A small cover is wanted for the wheel bolts of an outdoor robot, to keep water and grit off. It must stay on over bumps and come off by hand with a screwdriver, many times.

Take the wheel's flat outer face as datum. The hole there is 33.1 mm across and narrows inward by 0.6 degrees a side. Inside stand a bolt head, 13 mm across, with its top 7 mm below the face, and a 27 mm washer, 15 mm below. A slot 46 mm long, 6 wide and 1.5 deep crosses the face through the hole's centre. The face is flat to 50 mm across. The cap may stand 4 mm proud at most. There's no load but its own weight and splashes. Quantity: 200 a year.

Nothing loads this cap, so what matters is the grip. Snap hooks would wear with repeated removal; an O-ring holds and seals at once. I choose a 29.5 x 2 ring in a groove 2.8 mm wide, 3.5 mm below the wheel's face. The hole is 33.0 mm there and the free ring 33.5, so the cord is squeezed by about 0.25 mm.

The 32.7 mm plug is hollow, 26.3 mm across, and reaches 7 mm deep, level with the top of the bolt head. Behind the groove 1.6 mm of wall remains. The 36 mm rim rests on the face, stands 2 mm proud with a bevelled edge, and leaves 5 mm of the slot open at each end for a screwdriver.

It is sintered in PA12: 200 a year doesn't pay for a mould, and the groove would complicate one.

CAD program (build123d, mm):

```python
"""Hub cap. Its z axis points out of the wheel, and the wheel's outer face lies at z = -1."""

from functools import cache
from build123d import *

HUB_CAP_D = 36


def shape(points, radius=0, plane=Plane.XY):
    """A flat outline with rounded corners."""
    face = Face(Wire.make_polygon([(x, y, 0) for x, y in points]))
    face = face if face.normal_at().Z > 0 else -face
    return plane * (face.fillet_2d(radius, face.vertices()) if radius else face)


def half_section(outside, inside=None):
    inside = inside or [(0, outside[0][1]), (0, outside[-1][1])]
    return shape(list(dict.fromkeys(outside + inside[::-1])), plane=Plane.XZ)


def groove(d0, d1, z0, z1):
    revolve(shape([(d0 / 2, z0), (d1 / 2, z0), (d1 / 2, z1), (d0 / 2, z1)], plane=Plane.XZ), Axis.Z, mode=Mode.SUBTRACT)


CAP_BORE = 32.7
CAP_RING = (29.5, 2, -4.5)


@cache
def make_hub_cap():
    plug, (bore, cord, z) = CAP_BORE / 2, CAP_RING
    with BuildPart() as part:
        revolve(half_section([(plug - 0.6, -8), (plug, -7.4), (plug, -1), (HUB_CAP_D / 2, -1), (HUB_CAP_D / 2, 0.4), (HUB_CAP_D / 2 - 1, 1)], [(plug - 3.2, -8), (plug - 3.2, -1), (0, -1), (0, 1)]), Axis.Z)
        groove(bore, HUB_CAP_D, z - 0.7 * cord, z + 0.7 * cord)
    return part.part


result = make_hub_cap()
```
